One threaded stud joins each prosthetic hand to its forearm socket, ten a year. The socket takes M12 x 1.5.

Datum: the outer face of the hand's printed plastic wall.
- The wall is 10 mm thick, with a 12.2 mm hole. Behind it a captive M12 x 1.5 thin nut, 6 mm high, cannot turn. The stud may reach 20 mm inward.
- The hand's wrist face is 10 mm outward of the datum. At least 20 mm of thread must stand beyond it.
- Round the stud, out to the wrist face, there is an oval opening of 24 x 22 mm. It is a tube in the hand's two-part cuff, which goes on after the stud is tightened and bears on the same wall.
- Six wires in a bundle 5.3 mm across pass through the stud's middle and must not chafe.

Worst load: 26 kg hung on the fingers bends the stud with 34 N m at the wrist face. Tightening is limited to 3 N m by the plastic wall. Indoor use, with sweat nearby.

Bending at the wrist face settles the material. The wires need a bore, and 7 mm leaves them 1.7 mm of slack. At the M12 x 1.5 thread root, 10.2 mm across, the bored section has a modulus of 80 mm³, so 34 N m makes about 430 MPa. Plain steel would yield. 42CrMo4 hardened to 32 HRC yields near 850 MPa, a factor of two. Zinc plating keeps off rust.

The stud is turned from 18 mm hexagon bar. The bar's own flats form a 3 mm collar, which gives a spanner its grip and needs no milling; its 20.8 mm corners pass the opening. At 3 N m the thread pulls with about 1.2 kN, and the collar spreads that over 164 mm² of plastic, 7.6 MPa.

The worst load presses far harder. At the wall it still bends the stud with about 32 N m. Collar and nut bear on opposite halves of the wall's two faces, together a modulus of 500 mm³ at the hexagons' corners, so alone they would press those corners in with about 64 MPa. The wall is PLA, which yields at 50 to 60 MPa, so with the stud alone it would yield there. The socket must be screwed home against the wrist face, so that the cuff's tube takes a share, and the first hand must carry 26 kg on its fingers before anyone wears one.

The stud reaches 33 mm outward, so 23 mm stand beyond the wrist face, and 18 mm inward, 2 mm past the nut. Both mouths of the bore are chamfered 0.4 mm for the wires.

CAD program (build123d, mm):

```python
"""Wrist stud."""

from build123d import *

CHAMFER = 0.3
STUD_D = 12
STUD_OUT = 23
STUD_BORE = 7
STUD_WALL = (10, 20)
STUD_AF = 18
STUD_COLLAR_H = 3
STUD_END_Y = 28
STUD_L = STUD_OUT + STUD_WALL[0]
STUD_IN = STUD_END_Y - STUD_WALL[0]
STUD_CHAMFER, STUD_BORE_CHAMFER = 1, 0.4


def rod(d, start, end):
    way = Vector(end) - Vector(start)
    return Solid.make_cylinder(d / 2, way.length, Plane(Vector(start), z_dir=way))


def bore(d, start, end, lead_in=CHAMFER):
    """A hole with a lead-in at its start."""
    mouth = Plane(Vector(start), z_dir=Vector(end) - Vector(start))
    return rod(d, start, end).fuse(Solid.make_cone(d / 2 + lead_in, d / 2, lead_in, mouth))


with BuildPart() as stud:
    add(rod(STUD_D, (0, 0, -STUD_IN), (0, 0, STUD_L)))
    chamfer(stud.edges().filter_by(GeomType.CIRCLE), STUD_CHAMFER)
    with BuildSketch():
        RegularPolygon(STUD_AF / 2, 6, major_radius=False)
    extrude(amount=STUD_COLLAR_H)
    add(bore(STUD_BORE, (0, 0, STUD_L), (0, 0, 0), STUD_BORE_CHAMFER), mode=Mode.SUBTRACT)
    add(bore(STUD_BORE, (0, 0, -STUD_IN), (0, 0, 0), STUD_BORE_CHAMFER), mode=Mode.SUBTRACT)

result = stud.part
```
